Design the mount for a standard SMA aerial socket at the tail of a small quadcopter, with the aerial pointing backwards and 25° upwards. It hangs on two 5 mm knurled standoffs, 32 mm apart, directly beneath the top plate, whose rear edge lies 1 mm behind the standoff line over the middle 11 mm; below the plate's underside, other parts begin at 8.4 mm on the standoffs and at 11.8 mm between them. The aerial gets knocked in every crash, the mount is pushed on by hand without screws, and 500 are made a year.

The socket needs a flat face square to its axis, so the shelf is a 2.5 mm plate leaning 25° from upright. It stands behind the standoffs. There, an 11 mm round seat for the nut can rise past the top plate's rear edge. Under the plate, the leaning seat would take 11.0 of the 11.8 mm free between the standoffs, and leave only 0.8 mm. The socket hole is 6.5 mm.

Knocks on the aerial twist the plate, so a sloping cheek 5 mm wide at each end ties it to the collar. The collars are 8 mm in diameter and 6.6 mm high, inside the free height. Each has a slit and a bore 4.8 mm across; its 1.1 mm spring grips the 5 mm standoff.

Sloping faces and small springs at 500 a year suit powder printing in PA12: no mould, no supports, and enough toughness for the collars to flex. They are printed upright so that the springs bend along the layers.

CAD program (OpenSCAD, mm):

```openscad
// Antenna shelf. A leaning plate behind the tail standoffs: the socket's body points forwards between them, above the parts lower down.
// The standoffs stand on y = 0 and the tail is towards +y; z = 0 is the collars' underside, and the top plate's underside lies at z = SHELF_H.

$fn = 96;
eps = 0.01;

STANDOFF_D = 5;
TAIL_POST = [16, 72.5];
LEAD_IN = 0.4;
COLLAR_GRIP = STANDOFF_D - 0.2;
COLLAR_SPRING_T = 1.1;  // nylon bends where TPU would stretch
COLLAR_SLIT = 0.6;
COLLAR_PLAY = 0.1;  // opposite the spring, on the tail side
FRONT_SPRING = [-70, 165];
SHELF_H = 6.6;
SHELF_T = 2.5;
SHELF_COLLAR_D = 8;
SHELF_EDGE = 19;
SHELF_CHEEK_W = 5;
SHELF_LEAN = 25;
SMA_D = 6.5;  // standard SMA bulkhead socket
SMA_AT = [5.2, 2.6];  // y and z on the plate's front face
SMA_SEAT_D = 11;

EYE = [TAIL_POST[0], 0];

front = [for (z = [0, SHELF_H]) [SMA_AT[0] + (SMA_AT[1] - z) * tan(SHELF_LEAN), z]];
rear = [for (p = front) [p[0] + SHELF_T / cos(SHELF_LEAN), p[1]]];

// The oval bore, slit and lead-in of a right-hand collar of diameter d, which goes on with z = 0 first.
module collar_room(d, height, bearings) {
    spring = bearings[0];
    slit = bearings[1];
    far = d / 2 - COLLAR_SPRING_T;
    near = STANDOFF_D / 2 + COLLAR_PLAY;

    translate([0, 0, -eps]) {
        linear_extrude(height + 2 * eps) {
            rotate(spring)
                hull()
                    for (x = [COLLAR_GRIP / 2 - near, far - COLLAR_GRIP / 2])
                        translate([x, 0]) circle(d = COLLAR_GRIP);
            rotate(slit)
                translate([0, -COLLAR_SLIT / 2])
                    square([d / 2 + COLLAR_SLIT, COLLAR_SLIT]);
        }
        cylinder(
            r1 = COLLAR_GRIP / 2 + LEAD_IN + eps / 2,
            r2 = COLLAR_GRIP / 2 - LEAD_IN,
            h = 4 * LEAD_IN + eps
        );
    }
}

// Extrudes a profile of y and z along x, from x = start.
module along_x(start, length) {
    translate([start, 0, 0])
        rotate([90, 0, 90])
            linear_extrude(length) children();
}

module right_half() {
    difference() {
        union() {
            along_x(-eps, EYE[0] + eps)
                polygon([front[0], rear[0], rear[1], front[1]]);
            along_x(SHELF_EDGE - SHELF_CHEEK_W, SHELF_CHEEK_W)
                polygon([[0, 0], rear[0], front[1], [0, SHELF_H]]);
            translate(EYE) cylinder(d = SHELF_COLLAR_D, h = SHELF_H);
        }
        translate(EYE) collar_room(SHELF_COLLAR_D, SHELF_H, FRONT_SPRING);
    }
}

module on_sma_face() {
    translate([0, SMA_AT[0], SMA_AT[1]])
        rotate([SHELF_LEAN - 90, 0, 0]) children();
}

module shelf() {
    difference() {
        union() {
            right_half();
            mirror([1, 0, 0]) right_half();
            on_sma_face() cylinder(d = SMA_SEAT_D, h = SHELF_T);
        }
        on_sma_face()
            translate([0, 0, -1]) cylinder(d = SMA_D, h = SHELF_T + 2);
    }
}

shelf();
```
